The last turn of a robot's tool flange passes through a short shaft across the wrist, from a crown gear to a mitre gear. Positions run outward from the wrist's centre. The mitre gear has a 17 mm hexagon bore from 16 to 34 mm and is held by an M8 screw from the centre side. A 20 mm seal runs at 35 to 41 mm. A ball bearing of 20 mm bore sits at 42 to 54, a tapered roller bearing of 20 mm bore at 88 to 103. The crown gear, bore 25 mm, lies against a 0.5 mm shim from 63.5 mm on; four M6 screws and two 6 mm dowels on a 40 mm circle fix it. Torque is 45 Nm, 80 at the peak. Oil surrounds it from the seal outward; the mitre gear runs in grease. 300 are built a year.

Torque enters by the crown gear and leaves by the hexagon, which is the weakest place. Taken as a 17 mm circle with an 8 mm hole, it sees 80,000 / 917 mm³ = 87 MPa. Quenched and tempered 42CrMo4 carries that easily.

The shaft is turned in one piece, 16.2 to 103 mm. The inner 20 mm land serves seal and ball bearing and ends at a 26 mm shoulder. A 54 mm flange, 8 mm thick, follows; its face at 63 mm takes shim and crown gear. Beyond it a 25 mm spigot centres the gear, lets it slide on without a press, and forms the shoulder for the 20 mm outer bearing seat.

The hexagon is milled 0.02 mm over size, so the M8 screw draws the mitre gear on without play. The flange's M6 threads and dowel holes go right through.

The part in build123d (millimetres):

```python
"""Cross shaft."""

import math
from collections import defaultdict, namedtuple
from build123d import *

Gear = namedtuple("Gear", "module teeth shift thinned", defaults=[0, 0.02])  # thinned: its share of the backlash, in mm


def polar(radius, angle, about=(0, 0)):
    return about[0] + radius * math.cos(math.radians(angle)), about[1] + radius * math.sin(math.radians(angle))


def circle_of(radius, count, first=0):
    return [polar(radius, first + 360 * k / count) for k in range(count)]


def centres(a, b):
    return a.module * (a.teeth + b.teeth) / 2


CENTRE = (0, 0)
LEAD_IN = 0.6
SNUG, BALL_FIT = 0.02, 0.008  # the hexagon's interference and the spigot's play; the interference of both bearings' inner rings
LAPPED = 0.01  # thinning of the bevel gears' teeth: shimmed to their mounting distances, a pair has 0.02 of play
PITCH = {3: 0.5, 4: 0.7, 5: 0.8, 6: 1, 8: 1.25, 10: 1.5, 12: 1.75, 16: 2, 20: 2.5, 24: 3}
SHIM = 0.5  # nominal: each is chosen at assembly, for its bearings' preload, its bevel gear's mounting distance or the gap at its hub
HUB_DOWEL = 20
WRIST_ROOM = 54
SHAFT_PINION, LAY_WHEEL = Gear(1.5, 25), Gear(1.5, 49)
TURN_BEVEL = Gear(1.5, 15, 0.25, LAPPED)
TURN_CROWN = Gear(1.5, 60, -0.25, LAPPED)
Flange = namedtuple("Flange", "d spigot back screw length seat screws dowel dowels pullers")  # back, seat: from the cones' apex
TURN_FLANGE = Flange(54, 25, 20, 6, 20, 20, circle_of(20, 4, 45), (6, 20), circle_of(20, 2), circle_of(20, 2, 90))
MITRE_HEXAGON = 17
MITRE_FACE = 16
MITRE_SEAT = (16.2, 34)
LAY_Y = centres(SHAFT_PINION, LAY_WHEEL)


def closed(arcs):
    """The face inside arcs (start, middle, end) and the straight lines between them."""
    edges = []
    for arc, following in zip(arcs, arcs[1:] + arcs[:1]):
        if math.dist(arc[0], arc[2]) > 1e-6:
            edges.append(Edge.make_three_point_arc(*arc))
        if math.dist(arc[2], following[0]) > 1e-6:
            edges.append(Edge.make_line(arc[2], following[0]))
    return Face(Wire(edges))


def rounded(corners):
    """A polygon of corners (x, y) or (x, y, radius)."""
    if sum(a[0] * b[1] - b[0] * a[1] for a, b in zip(corners, corners[1:] + corners[:1])) < 0:
        corners = corners[::-1]
    arcs = []
    for before, here, after in zip(corners[-1:] + corners[:-1], corners, corners[1:] + corners[:1]):
        at, radius = Vector(here[:2]), sum(here[2:])
        back, on = (Vector(before[:2]) - at).normalized(), (Vector(after[:2]) - at).normalized()
        half = math.radians(back.get_angle(on)) / 2
        ways = (back / math.tan(half), (back + on).normalized() * (1 / math.sin(half) - 1), on / math.tan(half)) if radius else [Vector()] * 3
        arcs.append([tuple(at + way * radius) for way in ways])
    return closed(arcs)


def disc(d, at=CENTRE):
    return Face(Wire.make_circle(d / 2, Plane((*at, 0))))


def hexagon(across):
    return rounded(circle_of(across / math.sqrt(3), 6))


def prism(outline, z0, z1):
    return Solid.extrude(Pos(0, 0, z0) * outline, (0, 0, z1 - z0))


def spun(profile):
    """A body turned about z from corners (radius, z) or (radius, z, fillet)."""
    return Solid.revolve(Plane.XZ * rounded(profile), 360, Axis.Z)


def note(piece, kind, **sizes):
    vars(piece).setdefault("features", defaultdict(list))[kind].append(sizes)


def cut_holes(piece):
    """The holes that have been set out on a piece are cut in one go."""
    tools = vars(piece).get("features", {}).pop("uncut", [])
    if tools:
        add([seat * hole["tool"] for hole in tools for seat in hole["planes"]], mode=Mode.SUBTRACT)


def finished(piece):
    with piece:
        cut_holes(piece)
    part = piece.part
    part.features = vars(piece).get("features", defaultdict(list))
    return part


def seat_plane(plane, at, z, outward):
    return Plane(plane.from_local_coords((*at, z)), plane.x_dir, plane.z_dir * math.copysign(1, outward))


def flats(piece, across, z0, z1):
    """Mills a hexagon on a shaft's end, from z0 to z1."""
    note(piece, "flats", plane=seat_plane(Plane.XY, CENTRE, z0, z0 - z1), outline=Pos(0, 0, z0) * hexagon(across), depth=abs(z1 - z0))
    add(prism(disc(2 * across) - hexagon(across), z0, z1), mode=Mode.SUBTRACT)


def drill(piece, plane, spots, z0, z1, d, kind="drilled", pitch=None):
    """Holes from z0 to z1: drilled, reamed, flat (a counterbore) or tapped (z1 ends the thread)."""
    depth, pitch = abs(z1 - z0), (pitch or PITCH[d]) if kind == "tapped" else 0
    pilot = {"tapped": round(d - pitch + 0.01, 1), "reamed": d - (0.2 if d <= 13 else 0.5)}.get(kind, d)
    drilled = depth + {"tapped": 2.5 * pitch, "reamed": 0.5 * (d <= HUB_DOWEL)}.get(kind, 0)
    point = 0 if kind == "flat" else pilot / 2 / math.tan(math.radians(59))
    tool = spun([(0, 0), (d / 2, 0), (d / 2, -depth)] + [(pilot / 2, -z) for z in sorted({depth, drilled})] * (pilot < d) + [(0, -drilled - point)])
    seats = [seat_plane(plane, at, z0, z0 - z1) for at in spots]
    note(piece, "holes", planes=seats, d=d, depth=depth, how=kind, pitch=pitch, pilot=pilot, drilled=drilled, point=point)
    note(piece, "uncut", planes=seats, tool=tool)


def tap(piece, plane, spots, z0, z1, d, pitch=None):
    drill(piece, plane, spots, z0, z1, d, "tapped", pitch)


def ream(piece, plane, spots, z0, z1, d):
    drill(piece, plane, spots, z0, z1, d, "reamed")


def stepped(start, steps, inside=False):
    """Corners (radius, z) of lands (diameter, end) or (diameter, end, bevel at the end, bevel at the start), with a lead-in on every edge."""
    corners, sign = [], -1 if inside else 1
    for k, (d, end, *bevels) in enumerate(steps):
        for z, way, other in ((start, 1, k - 1), (end, -1, k + 1)):
            rise = sign * (d - steps[other][0]) / 2 if 0 <= other < len(steps) else math.inf
            edge = min(dict(zip((-1, 1), bevels)).get(way, LEAD_IN), rise, (end - start) / (1 if bevels else 2.5))
            corners += [(d / 2 - sign * edge, z), (d / 2, z + way * edge)][::way] if edge > 0 else [(d / 2, z)]
        start = end
    return [c for k, c in enumerate(corners) if not k or math.dist(c, corners[k - 1]) > 1e-6]


def turn(piece, start, outside, inside=(), floor=None):
    """A turned body: lands (diameter, end) from start on. A blind bore begins at its floor."""
    outer, inner = stepped(start, outside), stepped(start if floor is None else floor, inside, True)
    if floor is not None:
        inner = [(0, start), (0, floor), (inside[0][0] / 2, floor)] + inner[2:]
    note(piece, "turned", outer=outer, inner=inner[2:] if floor is not None else inner, blind=floor is not None)
    revolve(Plane.XZ * rounded(outer + (inner or [(0, start), (0, outer[-1][1])])[::-1]), Axis.Z)


def crown_flange(piece, flange, z, depth):
    tap(piece, Plane.XY, flange.screws, z, z - depth, flange.screw)
    ream(piece, Plane.XY, flange.dowels, z, z - depth + 2, flange.dowel[0])


def mitre_seat(piece):
    """A hexagon, onto which the end screw draws the mitre gear tight."""
    flats(piece, MITRE_HEXAGON + SNUG, *MITRE_SEAT)
    tap(piece, Plane.XY, [CENTRE], MITRE_SEAT[0], MITRE_SEAT[1] + 0.5, 8)


def toe_share(gear, mate):
    """How far along the cone the teeth begin: a mitre gear's take up a third of it."""
    return 0.67 if gear == mate else 0.74


def bevel_front(gear, mate):
    """From the cones' apex to a bevel gear's front face."""
    return MITRE_FACE if gear == mate else round(toe_share(gear, mate) * gear.module * mate.teeth / 2 - 0.7)


top = LAY_Y + bevel_front(TURN_CROWN, TURN_BEVEL) - SHIM
with BuildPart() as p:
    turn(p, MITRE_SEAT[0], [(20 + BALL_FIT, WRIST_ROOM), (26, WRIST_ROOM + 1), (TURN_FLANGE.d, top), (TURN_FLANGE.spigot - SNUG, 88), (20 + BALL_FIT, 103)])
    mitre_seat(p)
    crown_flange(p, TURN_FLANGE, top, 11)

result = finished(p)
```
